Behind the smoked window of a chiller's control panel, something must block stray light, show the lit symbols and hold the window in place. That is this part; 600 a year.

Origin: window centre, at the back of the 1 mm steel fascia.
- Fascia opening 172 x 84; the window is 171 x 83 and flush with the fascia front and back.
- Digit display 91.5 x 44, centred at (4, 15.5), its face 0.9 behind the fascia's back.
- Four lamps at (−47, 27.5), (−47, 16.5), (−45, −15) and (−2, −15).
- Six touch keys at y −31, 22.4 apart, centred. Marks from the left: dot, dash, two opposed arrows, dot, dot. Coils behind sense the finger by capacitance.
- A vertical clear tube, 14 across, has its axis at x −91.9, 7.1 behind the fascia's back.

Fingers press on the window all day.

Capacitive keys rule out metal, so I use black acrylic, 1.5 mm thick, laser-cut as a flat outline. It is opaque and bonds well to the acrylic window.

The mask measures 174 x 100 mm. It overlaps the fascia by 8 mm above and below, and those two strips are glued to the steel, so their bond carries the finger's push. At the sides it overlaps by only 1 mm. At 2 mm its left edge would touch the clear tube.

The display's face lies within the mask's thickness, so it gets a full opening of 93.5 x 46 mm, 1 mm clear all round. The lamps shine through 5 mm squares. The nearest one leaves a 1.75 mm web beside the display, still more than the sheet's thickness.

The key marks are plain cut-outs: 8 mm dots, a 9 x 3 mm dash and two triangles. No printing is needed.

The part in FreeCAD (millimetres):

```python
"""Light mask. Black sheet behind the window; the lit symbols are plain openings"""

import math

import FreeCAD as App
import Part
from FreeCAD import Vector

WINDOW = (172, 84)
WINDOW_R = 3
MASK_T = 1.5
DIGIT_PITCH = 30.5
DISPLAY, DISPLAY_AT = (3 * DIGIT_PITCH, 44, 11), (4, 15.5)
KEY_D = 9
KEY_PITCH = 22.4
KEY_Y = -31
KEYS = [((k - 2.5) * KEY_PITCH, KEY_Y) for k in range(6)]
LAMPS = [(-47, 27.5), (-47, 16.5), (-45, -15), (-2, -15)]


def block(length, width, at=(0, 0)):
    corner = Vector(at[0] - length / 2, at[1] - width / 2, -MASK_T)
    return Part.makeBox(length, width, MASK_T, corner)


def rounded_block(length, width, radius, at=(0, 0)):
    box = block(length, width, at)
    upright = [e for e in box.Edges if e.BoundBox.ZLength > MASK_T / 2]
    return box.makeFillet(radius, upright)


def slot(length, width, at):
    x, y = at
    r = width / 2
    s = length / 2 - r
    a, b = Vector(x - s, y - r, 0), Vector(x + s, y - r, 0)
    c, d = Vector(x + s, y + r, 0), Vector(x - s, y + r, 0)
    outline = Part.Wire([
        Part.LineSegment(a, b).toShape(),
        Part.Arc(b, Vector(x + s + r, y, 0), c).toShape(),
        Part.LineSegment(c, d).toShape(),
        Part.Arc(d, Vector(x - s - r, y, 0), a).toShape(),
    ])
    return Part.Face(outline).extrude(Vector(0, 0, -MASK_T))


def triangle(radius, way, at):
    points = []
    for i in range(3):
        angle = math.radians(way + 120 * i)
        points.append(Vector(at[0] + radius * math.cos(angle),
                             at[1] + radius * math.sin(angle), 0))
    outline = Part.makePolygon(points + [points[0]])
    return Part.Face(outline).extrude(Vector(0, 0, -MASK_T))


sheet = rounded_block(WINDOW[0] + 2, WINDOW[1] + 16, WINDOW_R)

openings = [block(DISPLAY[0] + 2, DISPLAY[1] + 2, DISPLAY_AT)]
for lamp in LAMPS:
    openings.append(rounded_block(5, 5, 1, lamp))
for x, y in [KEYS[0]] + KEYS[4:]:
    openings.append(Part.makeCylinder(KEY_D / 2 - 0.5, MASK_T, Vector(x, y, -MASK_T)))
openings.append(slot(KEY_D, 3, KEYS[1]))
for key, way in zip(KEYS[2:4], (90, -90)):
    openings.append(triangle(KEY_D / 2 + 0.5, way, key))

result = sheet.cut(openings)
Part.show(result)
```
